Each side of a toy robot's head carries a headphone cup that surrounds a push button. Measure in mm from the centre of the cup's outer face, with z pointing out of the ear. Two shells close round the cup along a plane through its axis. Their conical seat has a radius of 7.85 at z 0 and widens inward at 23 degrees; a wall at z -5.6 stands behind its rear half only. The button is 8.0 across and slides along z. Behind the face it has a shoulder 9.5 across, which rests at z -1.3 and may move 0.3 outward before the cup must stop it. The 65 g robot can land on an ear from 850 mm, and children will try to pull the cup out. Production is 600,000 a year.

The seat is wider inside than outside, so a cup with the same cone is trapped as soon as the shells close. It needs no screw or glue, and a pull only wedges it tighter. The outside starts at radius 7.8 and grows at 23 degrees to 9.7, with 0.05 of play in the seat.

The bore is 8.24, which leaves the button 0.12 all round. The face is about 1.2 thick over the button's shoulder. Its inner side lies at z -1.0 and stops the button after 0.3. The cone's wall is 1.2.

At z -5.2 the cup ends 0.4 short of the backing wall, which catches its rear half if it is driven inward. The last 0.7 of the rim is straight and takes the moulding gate, so the gate's mark can't hold the cup off its seat. The outer edge is rounded by 0.9. ABS, injection moulded, suits the knocks and the volume.

The model, in CadQuery:

```python
"""Ear cup."""

import math
import cadquery as cq

RIB = 1.0
DRAFT = 0.75  # degrees
PLAY = 0.05  # between mouldings that are fitted together
CUP_R, CUP_DEEP, CUP_FLARE, CUP_WALL = 7.8, 5.2, 23.0, 1.2
CUP_LAND = 0.7  # a straight rim that takes the gate, clear of the seat
CUP_RIM = CUP_R + (CUP_DEEP - CUP_LAND) * math.tan(math.radians(CUP_FLARE))
BUTTON_R = 4.0


def lean(length, angle=DRAFT):
    return abs(length) * math.tan(math.radians(angle))


wall = CUP_WALL / math.cos(math.radians(CUP_FLARE))
bore = BUTTON_R + 0.12
section = (
    cq.Sketch()
    .polygon([
        (bore, 0.25),
        (bore, -RIB),
        (CUP_R + lean(RIB + 0.1, CUP_FLARE) - wall, -RIB - 0.1),
        (CUP_RIM - wall, CUP_LAND - CUP_DEEP),
        (CUP_RIM - wall + PLAY, -CUP_DEEP),
        (CUP_RIM, -CUP_DEEP),
        (CUP_RIM, CUP_LAND - CUP_DEEP),
        (CUP_R, 0),
        (bore, 0.25),
    ])
    .vertices(cq.selectors.NearestToPointSelector((CUP_R, 0, 0)))
    .fillet(0.9)
    .reset()
    .vertices(cq.selectors.NearestToPointSelector((CUP_R - RIB, -RIB, 0)))
    .fillet(0.5)
    .reset()
)
cup = cq.Workplane("XZ").placeSketch(section).revolve(360, (0, 0, 0), (0, 1, 0))

result = cup
```
